This is the single point by which a ship's crane lifts a 3.8 t subsea vehicle with 700 kg of tools under it. Count on twice that weight in a swell: 88 kN, straight up.

Datum: centreline, underside of the upper deck, z up.
- The 9.5 t shackle has a 32 mm pin and a 46 mm jaw. Its pin sits at z = 390.
- The roof's top is at z = 460, and nothing may stand above it.
- Two fore-and-aft walls of 10 mm welded aluminium end at z = 0. Their inner faces are at 270 mm to each side.
- The deck is 10 mm thick, from z = 0 to 10, and will be slotted to suit.
- Foam fills the space above the deck and will be cut to clear the lug.
- The winch module slides in from astern between the walls until its fore end lies under the lug. There its top is at z = -90, and its rails let it rise 6 mm.

It lives in sea water. We make two a year.

The load must go from one pin into two walls 540 mm apart, so the lug is a flat triangle across the hull. It is laser cut from 20 mm 5052-H32, which welds to the aluminium walls.

The eye is 36 mm for the 32 mm pin. The pin bears with 88 kN / (32 × 20) = 138 MPa, against a yield of 193. The plate is 147 mm wide at the eye, so the net section sees only 40 MPa. The eye lies almost 400 mm above the welds and keeps its temper.

Below the deck an 80 mm band spans from wall to wall. Welded on both faces, it has 320 mm of upright weld, or 275 N for each mm. The band's lower edge clears the winch module by 10 mm, or by 4 mm when the module rises in its rails, so it can't be made deeper. Above, the lug is 500 mm wide and passes through the deck's slot. That leaves a 20 mm shoulder at each end, which bears up against the deck. The head stops at z = 450, below the roof.

CAD program (FreeCAD, mm):

```python
"""Lift lug, drawn flat: x runs across the hull from the centreline, y is up and z is the thickness. The deck's underside, the brief's z = 0, is at y = 1240."""

import FreeCAD as App
import Part
from FreeCAD import Vector

BELT_Z = 1240
PLATE = 10
WALL_Y = 270
LIFT_Z = 1630
LIFT_T = 20

UPPER_TOP = BELT_Z + PLATE

half = [(-WALL_Y, BELT_Z - 80), (-WALL_Y, BELT_Z), (-250, BELT_Z), (-250, UPPER_TOP + 10), (-45, LIFT_Z + 60)]
points = [Vector(-x, y, 0) for x, y in half] + [Vector(x, y, 0) for x, y in half[::-1]]
part = Part.Face(Part.makePolygon(points + points[:1])).extrude(Vector(0, 0, LIFT_T))

top_corners = [
    e for e in part.Edges
    if abs(e.CenterOfMass.z - LIFT_T / 2) < 0.01 and abs(e.CenterOfMass.y - (LIFT_Z + 60)) < 0.01
]
part = part.makeFillet(40, top_corners)
part = part.cut(Part.makeCylinder(36 / 2, LIFT_T + 2, Vector(0, LIFT_Z, -1)))

result = part
Part.show(result)
```
